- Job: the seat between a radiator's foot and the welded leg under it, in a diesel generator set.
- Datum: midway between the two foot bolts, on the seat's top face; y points outward.
- Radiator foot above: 4 mm thick, flat, from y = -60 to 19 and at least 68 to each side in x. Two M8 bolts at x = ±40, y = 0, with flange nuts 17 across below.
- Leg below: an upright channel of 3 mm steel, 118 wide, from y = -33 to 12, open outward. Its top must lie 6 below the datum.
- Load: 500 N down, which is half the cooling pack at twice its weight; engine-room heat and damp.
- The leg is part of a skid that is welded first and then coated.
- 600 a year.

The leg is welded steel, so a plate of S235 welded on top and coated with the skid is the simplest seat. It is laser cut, holes included, and tumbled to break the edges for the powder.

The outline runs from y = -60 to 19, the full depth of the radiator's foot, and 68 to each side. That leaves 9 beyond the leg's flanks and 7 beyond its open edge, enough for a fillet weld underneath. Corners are rounded to 4.

Two 9 mm holes give the M8 bolts room to find the foot. Their nuts hang inside the channel, and a spanner reaches them from its open side.

The height between leg and foot fixes the thickness at 6. Even with all 500 N in the middle of the 112 span, a plate 79 deep sees only 30 MPa, so it stays flat under the bolts.

The part in FreeCAD (millimetres):

```python
"""Radiator pad."""

import FreeCAD as App
import Part
from FreeCAD import Vector

BOTH = (-1, 1)
CLEAR = {3: 3.4, 4: 4.5, 5: 5.5, 6: 6.6, 8: 9, 10: 11, 12: 13.5}  # ISO 273, medium
CORE_X = 70
RADIATOR_PAD_T = 6
RADIATOR_FOOT_BOLTS = [(a * 40, b * 303) for b in BOTH for a in BOTH]

pad = Part.makeBox(2 * (CORE_X - 2), 19 + 60, RADIATOR_PAD_T, Vector(2 - CORE_X, -60, -RADIATOR_PAD_T))
corners = [e for e in pad.Edges if e.BoundBox.ZLength > RADIATOR_PAD_T / 2]
pad = pad.makeFillet(4, corners)

holes = [
    Part.makeCylinder(CLEAR[8] / 2, RADIATOR_PAD_T + 2, Vector(x, 0, -RADIATOR_PAD_T - 1))
    for x, _ in RADIATOR_FOOT_BOLTS[:2]
]

result = pad.cut(holes)
Part.show(result)
```
